- Backs the level seam round a robot's waist, where an upper shell ends and a removable skirt begins. One serves the front half, one the back.
- Both skins are ABS, 3 mm thick. The skirt's upper edge is at height 133.4 mm, the shell's lower edge at 134.6.
- Outside of the skins: a squarish oval. Half width by half depth is about 255 by 233 mm at height 124 and 250 by 231 at 144. The sides lean in 3 degrees from the parting plane between front and back.
- It stays with the upper shell when the skirt comes off.
- Steel brackets stand behind the seam, at the middle of the front and back and at both sides. The nearest comes to 6.7 mm inside the body's outline.
- It keeps the two edges in line and closes the view through the gap.
- No load but a hand's push; wet cloths pass over the seam.
- Quantity: 120 a year.

A step formed into the shell's own edge would show outside and thin the sheet there. A separate strip behind it leaves both skins smooth.

It is ABS, like the shell, so solvent cement joins the two. It follows the same curve, so it is vacuum-formed too and trimmed to a band 20 mm high, from 124 to 144 mm. That gives 9.4 mm behind the shell for the cement and 9.4 mm behind the skirt to lie on.

Its outer face lies 3.2 mm inside the body's outline: the skins' 3 mm and a 0.2 mm gap, which the cement fills above and which lets the skirt slip on below. Vacuum forming doesn't hold 0.2 mm on a part half a metre wide, so the skirt is tried on once the cement has set, and the strip is scraped where it binds. The strip is 3 mm thick, so it is as stiff as the edges it lines up. Its inner face lies 6.2 mm inside the outline and clears the nearest bracket by 0.5 mm, so the formed wall must stay under 3.5 mm there. Each half ends 0.3 mm from the parting plane, and the two don't touch. It has no holes.

The part in build123d (millimetres):

```python
"""Waist strip. Cemented into a shell's lower edge; the skirt lies on it all round"""

import functools
import math
from build123d import *

TORSO_ROWS = [(-20, 270, 247, 247, 2.7), (87, 263, 237, 237, 2.7), (260, 217, 214, 216, 2.85), (450, 156, 141, 160, 3.2), (562, 133, 118, 128, 3.1), (670, 115, 98, 98, 3.1)]
SHELL, SEAM, SHELL_DRAFT = 3, 0.6, 3  # front and back part at the sides, so that each can be drawn over a tool
SKIRT_TOP = 134
LAP = 10
LAP_GAP = 0.2
SIDE = Vector(0, 1, 0)


def quarters(centre, high, wide, n, turned=0.0):
    """The twelve control points of a section: four arcs of fullness n, where 2 is a circle and 6 nearly a square."""
    handle = (8 * 2 ** (-1 / n) - 4) / 3
    spokes = [high * math.cos(turned + k * math.pi / 2) + wide * math.sin(turned + k * math.pi / 2) for k in range(5)]
    return [centre + p for u, v in zip(spokes, spokes[1:]) for p in (u, u + v * handle, v + u * handle)]


def skinned(spans):
    """A solid through spans of four control sections each, closed flat at both ends."""
    arcs = [[(3 * q + i) % 12 for i in range(4)] for q in range(4)]
    sides = [Face.make_bezier_surface([[tuple(ring[i]) for i in arc] for ring in span]) for span in spans for arc in arcs]
    ends = [Face(Wire([Edge.make_bezier(*(ring[i] for i in arc)) for arc in arcs])) for ring in (spans[0][0], spans[-1][-1])]
    return Solid(Shell(sides + ends)).fix()


def section(points):
    """A half section (radius, z) to revolve about z."""
    return Plane.XZ * Face(Wire.make_polygon(points))


PITCH = {2: 0.4, 2.5: 0.45, 3: 0.5, 4: 0.7, 5: 0.8, 6: 1, 8: 1.25, 10: 1.5}


def drill(bores, lip=-0.3):
    """The solids to subtract from a piece for its holes. A thread stands at its major diameter, with the tap drill running on below it; a countersink's cone begins lip under the mouth."""
    tools = []
    for b in bores:
        core = (b.d - PITCH[b.d] if b.tapped else b.d) / 2
        mouth = [(b.sink / 2 - lip, -1), (b.sink / 2 - lip, lip), (b.d / 2, (b.sink - b.d) / 2)] if b.sink else [(b.d / 2, -1)]
        thread = [(b.d / 2, b.tapped), (core, b.tapped)] if 0 < b.tapped < b.depth else []
        last = core if thread else b.d / 2
        outline = [(0, -1), *mouth, *thread, (last, b.depth), (0, b.depth + (0 if b.flat else 0.6 * core))]
        tools.append(Plane(b.at, z_dir=b.way) * Solid.revolve(section(outline), 360, Axis.Z))
    return tools


ACROSS = Vector(1, 0, 0)


def smooth(rings, places):
    """Spans on a smooth curve through the rings, which lie at those places along it."""
    rates = []
    for k in range(len(rings)):
        a, b = max(k - 1, 0), min(k + 1, len(rings) - 1)
        rates.append([(q - p) / (places[b] - places[a]) for p, q in zip(rings[a], rings[b])])
    return [[a, [p + v * (t - s) / 3 for p, v in zip(a, u)], [p - v * (t - s) / 3 for p, v in zip(b, w)], b] for a, b, u, w, s, t in zip(rings, rings[1:], rates, rates[1:], places, places[1:])]


@functools.cache
def torso_spans(grow=0.0):
    """The torso's surface, moved outward by grow. Both halves lean in from their seam, for draft."""
    rings = []
    for k, (z, wide, front, back, n) in enumerate(TORSO_ROWS):
        below, above = TORSO_ROWS[max(k - 1, 0)], TORSO_ROWS[min(k + 1, len(TORSO_ROWS) - 1)]
        wide, front, back = (v + grow * math.hypot(1, (above[i] - below[i]) / (above[0] - below[0])) for i, v in ((1, wide), (2, front), (3, back)))
        ring = [Vector(p.X, p.Y * (back if p.Y > 0 else front), z) for p in quarters(Vector(), ACROSS * wide, SIDE, n)]
        for i in (1, 5, 7, 11):
            ring[i] -= ACROSS * math.copysign(abs(ring[i].Y) * math.tan(math.radians(SHELL_DRAFT)), ring[i].X)
        rings.append(ring)
    return smooth(rings, [row[0] for row in TORSO_ROWS])


@functools.cache
def torso(grow=0.0):
    return skinned(torso_spans(grow))


def seen_from(back, outline):
    """An outline in x and z, laid just off the seam and facing the front or the back."""
    return dict(to_extrude=Plane.XZ.offset(SEAM / 2 * (-1 if back else 1)) * outline, amount=400, dir=SIDE * (1 if back else -1))


z0 = SKIRT_TOP - LAP
z1 = SKIRT_TOP + LAP
back = False
bores = ()
openings = ()
grow = -SHELL - LAP_GAP

with BuildSketch() as outline:
    with Locations((0, z0)):
        Rectangle(600, z1 - z0, align=(Align.CENTER, Align.MIN))
    for opening in openings:
        add(opening, mode=Mode.SUBTRACT)
with BuildPart() as half:
    add(torso(grow))
    extrude(**seen_from(back, outline.sketch), mode=Mode.INTERSECT)
    if bores:
        add(drill(bores, lip=0.14), mode=Mode.SUBTRACT)
    add(torso(grow - SHELL), mode=Mode.SUBTRACT)

result = half.part
```
